- The upper hard stop of a lifting column: it keeps the nut from running off the top of its screw.
- Interfaces, from the screw's top end and axis: the thread is 20 mm outside, with an M6 thread 14 mm deep in its end.
- The nut is 32 mm outside with a 20.1 mm bore, and comes up from below. The lift screw turns, clockwise seen from above as the nut rises; the nut doesn't turn.
- A plate with a 32.4 mm bore surrounds the nut. For service it is lifted off upwards, over this piece.
- An end switch stops the drive 3 mm earlier, so contact is a fault. The drive can then pull 2,000 N for a moment.
- Dry, enclosed, some grease.
- Needed: 10 a year.

The stop must be wider than the nut's 20.1 mm bore and narrower than the plate's 32.4 mm. At 32 mm it meets the nut's whole end face, and the plate still lifts off over it.

It is a disc of 3 mm stainless 304, laser-cut, with a 6.6 mm hole for one M6 screw into the end of the lift screw. A 12 mm screw leaves 9 mm of thread engaged.

In a fault the nut pushes up on the rim while the screw's 10 mm head holds the middle. To tear through, the head would have to shear π × 10 × 3 = 94 mm², which sees 21 MPa at 2,000 N. The M6 screw itself sees about 100 MPa. The nut also drags on the turning disc, in the direction that undoes the M6 screw, so that screw goes in with medium threadlocker on degreased threads.

Bending is the weak point. I estimate that 3 mm can pass its yield at 2,000 N, so the disc may dish. It would still hold the nut, and it is replaced after such an event.

The model, in CadQuery:

```python
"""Stop washer."""

import cadquery as cq

CLEAR = {1.6: 1.8, 2: 2.4, 3: 3.4, 4: 4.5, 5: 5.5, 6: 6.6, 8: 9, 12: 13}
NUT_D = 32

washer = cq.Workplane("XY").circle(NUT_D / 2).circle(CLEAR[6] / 2).extrude(3)

result = washer
```
